The electrics bay of a benchtop instrument is open at the back. Design the part that closes it and lets cooling air through.

- Opening: 615 mm wide between plastic side panels, 221 mm high between a steel rail and a steel beam. Datum: its lower left corner.
- Fixing points: M4 nuts in the earthed frame behind, at x 14 and 601, z 15, 110 and 205.
- A 60 mm fan above the opening moves the bay's air; its free area is about 2,000 mm². The part's vents mustn't throttle it.
- Mains supplies stand 49 mm inside. Fingers must stay out, and a 30 N push mustn't bring the part near them.
- The part must be reliably earthed, and removable for service with one tool.
- Visible from behind; dry indoor air. Yearly need: 400.

A flat plate does this job, so nothing is bent: 1.5 mm steel DC01, laser cut and powder coated. The coating is masked at the screws, because it would insulate the plate from the frame.

The plate is 614 x 219 mm. That leaves 0.5 mm at each side and 1 mm above and below, enough to lift it out past its neighbours. Six 4.5 mm holes match the frame's nuts.

Air passes through 24 slots, each 70 x 3 mm. Together they open about 5,000 mm², 2.5 times the fan's own area, while 3 mm keeps fingers out.

With screws only at its ends, the plate is soft in the middle. If the ends are taken as hinged and six slots as cut from its height all along, 30 N bows it by 30 x 587³ / (48 x 210,000 x 56.5) = 11 mm. The supplies are 49 mm away, so I accept that and save a folded edge.

The model, in CadQuery:

```python
"""Rear cover, drawn where it sits in the instrument: z is up, and y runs to the rear.

Seen from the instrument's front, the opening's lower left corner is at x 5, z 80.
"""

import cadquery as cq

WIDTH = 625
DEPTH = 425
SKIN = 5
SHEET = 1.5
FRAME_X = 19
REAR_SCREWS_Z = {"rail": (36, 68), "cover": (95, 190, 285), "beam": (315, 420)}
RAIL_TOP, COVER_TOP = 80, 300

PANEL_X, PANEL_Y = (SKIN + 0.5, WIDTH - SKIN - 0.5), (DEPTH - SHEET, DEPTH)


def rear_screws(row):
    return [(z, x) for x in (FRAME_X, WIDTH - FRAME_X) for z in REAR_SCREWS_Z[row]]


def make_rear_cover():
    panel = (
        cq.Workplane("XY")
        .box(PANEL_X[1] - PANEL_X[0], SHEET, COVER_TOP - RAIL_TOP - 1, centered=False)
        .translate((PANEL_X[0], PANEL_Y[0], RAIL_TOP + 1))
        .edges("|Y")
        .fillet(2)
    )
    sheet_plane = cq.Workplane("ZX", origin=(0, PANEL_Y[0], 0))
    screws = sheet_plane.pushPoints(rear_screws("cover")).circle(4.5 / 2).extrude(SHEET)
    slots = (
        sheet_plane.pushPoints([(100 + 9 * k, 240 + 90 * n) for k in range(6) for n in range(4)])
        .slot2D(70, 3, 90)
        .extrude(SHEET)
    )
    return panel.cut(screws).cut(slots)


result = make_rear_cover()
```
